- One of two guides for a robot's sprung front bumper, which slides back 22 mm when it touches something.
- Each guides a 12 mm stainless pin. The two pins are fixed to the bumper, 240 mm apart.
- Datum: underside of a 5 mm steel chassis plate, to which the block is fixed; the pin's axis is 16 mm below. Two M5 threads in the plate lie 15 mm to each side of the pin.
- When a corner is struck, one pin must be able to go in 8 mm ahead of the other without jamming.
- A spring round the pin, 14 mm inside and 17 outside, pushes on the block's front.
- The pin's shoulder allows a block 50 mm long.
- Wet grit, no grease. 600 a year.

Dry sliding on stainless in grit calls for acetal. The block is plain: 44 × 50 × 30 mm, sawn from flat bar, with one milled slot and two 5.5 mm holes for screws from below.

The passage is a slot, not a round hole. Upright it is 12.2 mm, so the bumper doesn't sag. Sideways it is 14 mm, which lets the pin turn about 2.3° over the 50 mm length. Across 240 mm, one pin can then lead by more than 9 mm. A round 12.2 mm hole would allow about 1 mm and jam on a corner hit.

At 14 mm the slot is no wider than the spring's bore, so the spring still finds a seat all round. The slot's middle lies 16 mm from the face that meets the plate.

The model, in build123d:

```python
"""Guide block, drawn upside down: z = 0 is the face that meets the plate's underside, and +z points down from it."""

from build123d import *

SIDES = (1, -1)  # left, right
CLEAR = {3: 3.4, 4: 4.5, 5: 5.5, 6: 6.6, 8: 9, 10: 11, 12: 13}  # clearance holes
THICK = 5
FLOOR_Z = 186
GUIDE_Z = 165
GUIDE_BLOCK = (44, 50, 30)
GUIDE_SLOT = (14, 12.2)  # wide enough for the bumper to cock when a corner is struck
PLATE_Z = FLOOR_Z - THICK


def block(x0, x1, y0, y1, z0, z1):
    return Solid.make_box(x1 - x0, y1 - y0, z1 - z0, Plane((x0, y0, z0)))


def rod(d, start, end):
    start, end = Vector(start), Vector(end)
    return Solid.make_cylinder(d / 2, (end - start).length, Plane(start, z_dir=end - start))


def holes(places, d, depth=8):
    """Cutters that reach depth to either side of each place."""
    return [place * rod(d, (0, 0, -depth), (0, 0, depth)) for place in places]


def backing(y, z, x=0):
    """A plane that looks to the rear."""
    return Plane((x, y, z), x_dir=(-1, 0, 0), z_dir=(0, 1, 0))


GUIDE_HOLES = [Pos(s * 15, 0, 0) for s in SIDES]

width, length, height = GUIDE_BLOCK
with BuildPart() as piece:
    add(block(-width / 2, width / 2, -length / 2, length / 2, 0, height))
    with BuildSketch(backing(0, PLATE_Z - GUIDE_Z)):
        SlotOverall(*GUIDE_SLOT)
    extrude(amount=length, both=True, mode=Mode.SUBTRACT)
    add(holes(GUIDE_HOLES, CLEAR[5], height), mode=Mode.SUBTRACT)

result = piece.part
```
